The side plates of a small plastic shredder are 19 mm thick, with inner faces 94.7 mm apart. Design the bar that keeps them at that distance and ties them together. A hexagon bolt M6 x 35 comes through a 6.6 mm hole in each plate and pulls with about 3 kN.

Eight bars go into each machine, 40 a year, and I want a single design. Two of them also carry a conveyor and must slide through its spacers, which have 10.2 mm bores. Two others lie under the lips of a sieve and come out whenever it is cleaned. Expect plastic dust and some vibration.

The spacers' 10.2 mm bores set the diameter: 10 mm bright bar slides through them as bought. All eight bars follow that size.

Length matters most, since it sets the distance between the plates, so both ends are faced to 94.6 mm. Each end has an M6 thread 18 mm deep. The bolt reaches 35 - 19 = 16 mm into it and can't bottom.

A bar of 94.7 mm has no play between plates that other bars already hold at 94.7 mm, so the two under the sieve can jam whenever they go back. The conveyor's two also go in between bolted plates. Shortening only these four would make two designs, so all eight are 94.6 mm long. The other four keep the distance with a 0.1 mm shim ring, 6 x 12, between one end and its plate: 94.6 + 0.1 = 94.7 mm. Where there is no ring, the bolts can draw the plates in by 0.1 mm at most.

The end face is the tight spot. Between the 0.5 mm chamfer and the plate's 6.6 mm hole only 29 mm² bear, so 3 kN gives about 100 MPa. That is fine, but the bolts must not be tightened to their full strength.

Free-cutting steel suits a piece whose machining is mostly two deep tapped holes.

CAD program (build123d, mm):

```python
"""Tie bar."""

from build123d import *

RIGHT = (1, 0, 0)
BACK = (0, 1, 0)
UP = (0, 0, 1)
HIGH = (Align.CENTER, Align.CENTER, Align.MAX)
BOTH = (-1, 1)
PITCH = {2.5: 0.45, 3: 0.5, 4: 0.7, 5: 0.8, 6: 1.0, 8: 1.25, 10: 1.5, 16: 2.0}
CORE = {2.5: 2.05, 3: 2.5, 4: 3.3, 5: 4.2, 6: 5.0, 8: 6.8, 10: 8.5, 16: 14.0}
BLADE_T = 4.3
SPACER_T = 4.7
BLADES = 11
CHAMBER = BLADES * SPACER_T + (BLADES - 1) * BLADE_T
TIE_D = 10
TIE_CHAMFER = 0.5
TIE_THREAD = 18
TIE_PLAY = 0.1  # lets a bar slide in between bolted plates; a shim ring fills it where the bar sets their distance


def at(point, up=UP, across=None):
    """A place whose Z points along up and whose X points along across."""
    across = across or (BACK if abs(Vector(up).X) > 0.9 else RIGHT)
    return Plane(origin=point, x_dir=across, z_dir=up).location


def drill(places, d, depth):
    with Locations(*places):
        Cylinder(d / 2, depth, align=HIGH, mode=Mode.SUBTRACT)


def tap(places, d, depth):
    """Blind threads, drilled three pitches deeper."""
    drill(places, d, depth)
    drill(places, CORE[d], depth + 3 * PITCH[d])


length = CHAMBER - TIE_PLAY
thread = 6
depth = TIE_THREAD

with BuildPart() as bar:
    Cylinder(TIE_D / 2, length)
    chamfer(bar.edges().filter_by(GeomType.CIRCLE), TIE_CHAMFER)
    tap([at((0, 0, s * length / 2), (0, 0, s)) for s in BOTH], thread, depth)

result = bar.part
```
